- Purpose: press a brake lining on a steel deck, to lock a hand-turned column.
- Heights are from the deck's top.
- Lining: disc 35 mm across and 3 mm thick, glued underneath.
- Guide: a vertical bore of 24 mm in the column's foot, from 10 to 57 mm up.
- An M16 screw comes down that bore and pushes with a 13 mm brass pad, at 1.6 kN.
- Friction drags the lining sideways with up to 0.63 kN. At most 0.1 mm of play may reach the column.
- Released, it must slide freely and follow small unevenness of the deck.
- 120 a year, two on each machine.

Screw thread has too much play to hold a column still, so the shoe takes the side force in the bore. Its stem is 23.95 mm, which leaves 0.05 mm of play, and 22 mm of it stands inside the guide when the lining is down. The drag acts only 10 mm below the guide's mouth, so the stem tilts little.

The foot is 35 mm across to back the whole lining, which then sees 1,600/962 = 1.7 MPa. It is 5 mm thick and stops 2 mm short of the guide, so the shoe can ride over unevenness.

It is round throughout, so I turn it from C45 bar and blacken it. Paint would fill the fit. A chamfer of 0.5 mm round the stem's top leads it into the bore. The top is flat for the brass pad. At 0.12 kg the released shoe just rests on the deck and hardly drags.

CAD program (build123d, mm):

```python
"""Lock shoe. z = 0 is its underside, which lies on the lining, 3 mm above the deck's top."""

from build123d import *

LEAD_IN = 0.5
BOSS_D = 35
BOSS_BORE = 24
SHOE_FOOT = 5
SHOE_H = 29
SHOE_STEM = BOSS_BORE - 0.05
SHOE_PROFILE = ((SHOE_STEM - 2 * LEAD_IN, SHOE_H), (SHOE_STEM, SHOE_H - LEAD_IN), (SHOE_STEM, SHOE_FOOT), (BOSS_D, SHOE_FOOT))


def turned(*profile, plane=Plane.XZ):
    """The half section of a round piece, from (diameter, height) corners."""
    with BuildSketch(plane) as section:
        with BuildLine():
            Polyline(*[(d / 2, z) for d, z in profile], close=True)
        make_face()
    return section.sketch


with BuildPart() as shoe:
    revolve(turned((0, 0), (BOSS_D, 0), *SHOE_PROFILE[::-1], (0, SHOE_H)), Axis.Z)

result = shoe.part
```
